Please design the mount for the motor of a tiny leaping robot. The motor is 6 mm across and 12 mm long and stands upright with its shaft on top. A 3.4 mm worm is already glued to the shaft, and the motor goes in from below.

Datum: the deck's top face, and the line of the leg pivots. The motor's axis is 18.97 mm ahead and its top face 14.2 mm up. Two ABS gearbox walls, 1 mm thick with inner faces 7 mm apart, end 17.4 mm ahead. Each has a notch open to the front, starting 13.6 mm ahead and reaching from 11.7 to 14.75 mm up. The worm wheel's teeth come down to 15.0 mm, at 15.6 mm ahead.

The worm's centre distance may close by no more than 0.14 mm. Its thrust is under 0.3 N, and the motor weighs 1.3 g. Five a year.

Position matters here far more than strength, because the worm's mesh allows only 0.14 mm. I mill the cradle from 3 mm ABS sheet, which cements to the walls.

The motor sits in a 6.05 mm bore, 2.5 mm deep, and stops under a 0.5 mm lip that fixes its height. The lip's opening is 5.2 mm, so the 3.4 mm worm passes through from below. Epoxy in the bore keeps the motor from dropping out. Round the bore the ring is 7.4 mm across, which leaves a wall of almost 0.7 mm.

Behind the ring, a 7 mm wide tongue holds the gearbox walls apart. Wings 1 mm wide lie in the notches, and their rear faces, 5.37 mm behind the bore's axis, seat against the notches' ends and set the mesh. The corners there are relieved so that the faces meet fully. In place, the cradle's top is 14.7 mm up, 0.3 mm under the worm wheel's teeth.

The part in build123d (millimetres):

```python
"""Motor cradle. A ring for the motor, drawn from below. The origin is on the bore's axis, in the face that is on top in place, and y points ahead. Its tongue holds the walls apart at the front; its wings seat in their notches, which sets the worm's mesh."""

import math
from build123d import *

def toward(start, length, angle):
    """The point at a distance from start, at an angle from the first axis to the second."""
    return (start[0] + length * math.cos(math.radians(angle)), start[1] + length * math.sin(math.radians(angle)))


GLUE_GAP = 0.05
CORNER_R = 0.6  # inside corners of the milled plates
RELIEF_D = 1.05  # drilled into the inside corners that take a square mate
WORM_WHEEL = (0.3, 12, 0.3, 4.4)
FIRST_WHEEL, FIRST_PINION = (0.3, 27, -0.3, 8.5), (0.3, 10, 0.3, 3.8)
SECOND_WHEEL, SECOND_PINION = (0.3, 29, -0.3, 9.1), (0.3, 13, 0.3, 4.7)
THIRD_WHEEL = (0.3, 34, -0.3, 10.6)
LONG_PINION, LARGE_WHEEL = (0.5, 8, 0.3, 5.2), (0.5, 36, -0.3, 18.7)
WORM_CENTRES = 3.35
CROWN_CENTRES = 2.92


def centres(pinion, wheel):
    return pinion[0] * (pinion[1] + wheel[1]) / 2


ARM_Z = 0.2
ARM_T = 2.5
FLOOR_Z, FLOOR_T = ARM_Z + ARM_T, 0.8
ROOT_Z = FLOOR_Z + FLOOR_T + 0.1
CROSS_AT = (0, ROOT_Z + CROWN_CENTRES)
FOURTH_WAY, THIRD_WAY, SECOND_WAY, FIRST_WAY, WORM_WHEEL_WAY = 136, 57, -10, -24, -26
FOURTH_AT = toward(CROSS_AT, centres(LONG_PINION, LARGE_WHEEL), FOURTH_WAY)
THIRD_AT = toward(FOURTH_AT, centres(LONG_PINION, LARGE_WHEEL), THIRD_WAY)
SECOND_AT = toward(THIRD_AT, centres(SECOND_PINION, THIRD_WHEEL), SECOND_WAY)
FIRST_AT = toward(SECOND_AT, centres(FIRST_PINION, SECOND_WHEEL), FIRST_WAY)
WORM_WHEEL_AT = toward(FIRST_AT, centres(WORM_WHEEL, FIRST_WHEEL), WORM_WHEEL_WAY)
MOTOR_Y = WORM_WHEEL_AT[0] + WORM_CENTRES
INSIDE, WALL_T = 7, 1
MOTOR_D = 6
CRADLE_T, CRADLE_D, CRADLE_WING, CRADLE_BACK = 3, 7.4, 13.6, 12.4
CRADLE_LIP, CRADLE_LIP_D = 0.5, 5.2  # the motor stops on it
WALL_FRONT = 17.4


def mirrored(points):
    """A half outline and its mirror image about the second axis."""
    return [*points, *((-x, y) for x, y in reversed(points) if x)]


def corners(sketch, points):
    return [v for v in sketch.vertices() if any(math.dist((v.X, v.Y), p) < 0.001 for p in points)]


def reliefs(points):
    with BuildSketch() as holes:
        with Locations(*points):
            Circle(RELIEF_D / 2)
    return holes.sketch


tongue, wing, front = INSIDE / 2, CRADLE_WING - MOTOR_Y, WALL_FRONT - MOTOR_Y
with BuildPart() as cradle:
    with BuildSketch() as plan:
        Circle(CRADLE_D / 2)
        Polygon(*mirrored([(tongue, CRADLE_BACK - MOTOR_Y), (tongue, wing), (tongue + WALL_T, wing), (tongue + WALL_T, front)]), align=None)
        fillet(corners(plan, mirrored([(math.sqrt(CRADLE_D ** 2 / 4 - front ** 2), front)])), CORNER_R)
        add(reliefs(mirrored([(tongue, wing)])), mode=Mode.SUBTRACT)
    extrude(amount=CRADLE_T)
    with Locations((0, 0, CRADLE_T)):
        CounterBoreHole(CRADLE_LIP_D / 2, (MOTOR_D + GLUE_GAP) / 2, CRADLE_T - CRADLE_LIP)

result = cradle.part
```
